I need a pin for the joint between lift lever and fork frame on a pallet truck, two per truck and 600 a year.

Take the middle of the gap between the frame plates as datum. Two frame plates, each 15 mm thick, stand 49 mm apart. Between them the lever swings 37° on two lined bronze bushes, each seated 20 mm long, with their centres 12 mm either side of the middle. The worst load is 36 kN across the pin, as a full pallet leaves the floor.

The plates are welded, so the width over them varies by some tenths. The pin goes in from the outer side and must come out again with hand tools. The bushes need a smooth, hard surface and run without regular greasing, indoors.

Half the load, 18 kN, passes from each bush to a plate whose centre is 20 mm further out. That bends the pin with 360 N m. At 20 mm diameter the stress would be 458 MPa; at 25 mm it is about 236. The bushes then bear 36,000 / (2 × 20 × 25) = 36 MPa.

The pin is turned from 42CrMo4, induction hardened and ground to 24.95 mm, which gives the bushes a hard running surface. A grinding wheel can't reach into a sharp corner between shank and head; the radius left there would hold the head off the plate. So the shank has an undercut beside the head, 2 mm wide and 0.3 mm deep. That lies at the outer face of the plate, where the pin hardly bends.

A 31 mm head, 3 mm thick, stops it on one side. On the other, a circlip groove starts 80.5 mm from the head, 1.5 mm beyond the 79 mm grip. A shim chosen at assembly fills that gap and takes up the welded width. The groove lies outside the plates, where the pin carries no bending. A chamfered end helps it through the bushes.

CAD program (CadQuery, mm):

```python
"""Heel pin."""

import cadquery as cq

PLATE = 15
WEB = 12
LUG_GAP = 25
HEEL_GAP = LUG_GAP + 2 * WEB
CLEVIS_T = 8
ROD_BLOCK = (HEEL_GAP, 30, 40)
PIN_D = 20
HEEL_PIN_D = 25
PIN_PLAY = 0.05
PIN_FLOAT = 1.5
PIN_TAIL = 6
HEAD_RELIEF = (2, 0.3)  # undercut beside the head, where the grinding wheel runs out: width, depth
CLIP_GROOVE = {PIN_D: 19, HEEL_PIN_D: 23.9}
ROCKER_GAP = 113
LINK_GRIP, ROCKER_GRIP = LUG_GAP + 2 * PLATE, ROCKER_GAP + 2 * WEB
PINS = {  # diameter, grip, thickness of the head
    "Link": (PIN_D, LINK_GRIP, 3), "Heel": (HEEL_PIN_D, HEEL_GAP + 2 * PLATE, 3), "Crank": (PIN_D, ROD_BLOCK[0] + 2 * CLEVIS_T, 3), "Rocker": (PIN_D, ROCKER_GRIP, 2)}


def turned(profile):
    """A body of revolution about z from (diameter, z) corners."""
    return (
        cq.Workplane("XZ")
        .polyline([(d / 2, z) for d, z in profile])
        .close()
        .revolve(360, (0, 0, 0), (0, 1, 0))
    )


def pin_profile(name):
    """A headed pin from the underside of its head; a chosen shim before the circlip takes up the tolerance of welded lugs."""
    size, grip, thick = PINS[name]
    width, depth = HEAD_RELIEF
    head, d, root, groove, end = size + 6, size - PIN_PLAY, CLIP_GROOVE[size], grip + PIN_FLOAT, grip + PIN_TAIL
    return [(0, -thick), (head - 1, -thick), (head, 0.5 - thick), (head, 0), (d - 2 * depth, 0),
            (d - 2 * depth, width), (d, width), (d, groove), (root, groove),
            (root, groove + 1.3), (d, groove + 1.3), (d, end - 1), (d - 2, end), (0, end)]


name = "Heel"

result = turned(pin_profile(name))
```
